Behind each bottle cradle, this part joins the cradle's back frame to the slewing ring that turns it. The ring is 503.3 mm over its teeth, with a bore of 415.5 and twenty M12 threads on a 455 circle. The fixed inner ring's screws, on a 368 circle with 18 mm heads, must stay reachable from the front. In front, 80 mm square tubes are welded on, centred 290 mm from the axis on all four sides. The load is 9.8 kN acting 0.74 m in front, and up to 1,280 N m of turning torque. Two M18 inductive sensors face the back at 3 mm: one, 307 mm from the axis, must find sixteen equal steps; the other, at 272, a single home position. Seen from the front, they stand 33.75° and 22.5° to the left of the top, and both must meet their marks when the cradle is upright for loading. Yearly need: 240.

The overhung load makes 7.3 kN m, which the twenty screws share: 4 × 7.3/(20 × 0.455) = 3.2 kN at the worst one. That is light for M12, so S235 plate of 15 mm will do, with the tubes stiffening it just outside the screw heads.

The disc is 640 across, enough to pass the outer sensor and meet the tubes. Sixteen notches 34 wide, cut in to a radius of 293, give the steps, so no separate index disc is needed. One 34 mm hole marks home. The 400 mm middle hole leaves the inner ring's screws open to a key.

The blank is plasma-cut with its notches. Welding pulls it out of flat, so the screw holes and a recess 2 mm deep come afterwards. The recess leaves a 415.3 pilot that centres the ring. Four 6.6 mm holes hold the plate on the mill.

The part in CadQuery (millimetres):

```python
"""Ring plate, drawn with its back on top: y is up in the upright cradle, and x runs to the left as seen from the front.
The toothed ring sits in the recess on top, round a pilot; both are cut after welding."""

import math
import cadquery as cq

THICK_PLATE = 15
CLEAR = {4: 4.5, 6: 6.6, 8: 9, 10: 11, 12: 13.5, 16: 18}
RING_TRACK = 414
RING_GAP = 1.5
OUTER_BOLTS = (455, 20)
PILOT_PLAY = 0.2
MARKS = 16
HOME_R = 272
INDEX_ANGLE, HOME_ANGLE = -1.5 * 360 / MARKS, -360 / MARKS
PLATE_FIXTURE = (192, 192)
RING_PLATE_D, RING_PLATE_HOLE, RING_RECESS, RING_RECESS_D = 640, 400, 2, 507
NOTCH, HOME_HOLE_D = (34, 293), 34


def sin(angle):
    return math.sin(math.radians(angle))


def cos(angle):
    return math.cos(math.radians(angle))


def polar(radius, angle):
    """Across and up, for an angle clockwise from the top."""
    return radius * sin(angle), radius * cos(angle)


def four(x, y):
    return [(-x, -y), (x, -y), (x, y), (-x, y)]


def bolt_circle(diameter, count):
    return [polar(diameter / 2, (k + 0.5) * 360 / count) for k in range(count)]


HOME_AT = polar(HOME_R, HOME_ANGLE)


def ring_plate_blank():
    """A disc with a large middle hole, and sixteen notches for the index sensor in its rim."""
    disc = cq.Workplane("XY").circle(RING_PLATE_D / 2).circle(RING_PLATE_HOLE / 2).extrude(THICK_PLATE)
    notches = (
        cq.Workplane("XY")
        .polarArray(NOTCH[1] + NOTCH[0], 90 + INDEX_ANGLE, 360, MARKS)
        .slot2D(2 * NOTCH[0], NOTCH[0])
        .extrude(THICK_PLATE)
    )
    return disc.cut(notches)


HOME_HOLE_AT = (-HOME_AT[0], HOME_AT[1])

result = (
    ring_plate_blank()
    .faces(">Z")
    .workplane(origin=(0, 0, THICK_PLATE))
    .circle(RING_RECESS_D / 2)
    .circle((RING_TRACK + RING_GAP - PILOT_PLAY) / 2)
    .cutBlind(-RING_RECESS)
    .pushPoints(bolt_circle(*OUTER_BOLTS))
    .hole(CLEAR[12])
    .pushPoints([HOME_HOLE_AT])
    .hole(HOME_HOLE_D)
    .pushPoints(four(*PLATE_FIXTURE))
    .hole(CLEAR[6])
)
```
